- Top bearing plate of a two-blade folding propeller.
- Datum: rotor axis.
- It lies on a flat block 31.6 x 32 mm, through which four M4 screws on a 25 mm circle go down into the motor.
- At 30 mm either side, an M5 screw passes down through an 8 mm steel sleeve as high as the block. The blade root turns on that sleeve.
- Under the plate a spring washer presses on each root's 20 mm thrust washer.
- Each blade pulls outward with 1.75 kN at full speed. This plate takes about half; the hub below takes the rest.
- Comes off whenever a blade is changed; rain, grit and spray.
- Make 800 a year.

Without an upper support, each M5 screw would stand out of the hub as a cantilever and be bent by the blade's pull. The cap holds the screw's other end.

Its share is about 875 N per pivot. In 3 mm of 6061-T6, bearing on a 5 mm screw, that is 58 MPa; across the plate at the M4 holes, its narrowest section, it is only 13 MPa. The two pulls are opposite, so they cancel within the plate and hardly load the M4 screws.

The part is flat, so it is laser-cut, tumbled to take off the edges and anodised. The outline is 32 mm wide with round ends about the pivots, 92 mm long in all, which covers the thrust washers completely. The pivot holes are 5.3 mm, close on the M5 screws; the motor screws get 4.5 mm. It is the same either way up and either way round, so it cannot be fitted wrongly.

CAD program (build123d, mm):

```python
"""Hub cap."""

import math
from build123d import *

CLEAR = {3: 3.4, 4: 4.5, 5: 5.5}
HUB_PCD = 25
HUB_W = 32
HUB_CAP = 3
BLADE_PIVOT = 30
BLADE_SCREW = 5


def sin(degrees):
    return math.sin(math.radians(degrees))


def cos(degrees):
    return math.cos(math.radians(degrees))


def ring(diameter, count=4, start=45):
    return [(diameter / 2 * cos(start + k * 360 / count), diameter / 2 * sin(start + k * 360 / count)) for k in range(count)]


with BuildPart() as cap:
    with BuildSketch():
        SlotCenterToCenter(2 * BLADE_PIVOT, HUB_W)
        with Locations(*ring(HUB_PCD)):
            Circle(CLEAR[4] / 2, mode=Mode.SUBTRACT)
        with GridLocations(2 * BLADE_PIVOT, 1, 2, 1):
            Circle(BLADE_SCREW / 2 + 0.15, mode=Mode.SUBTRACT)
    extrude(amount=HUB_CAP)

result = cap.part
```
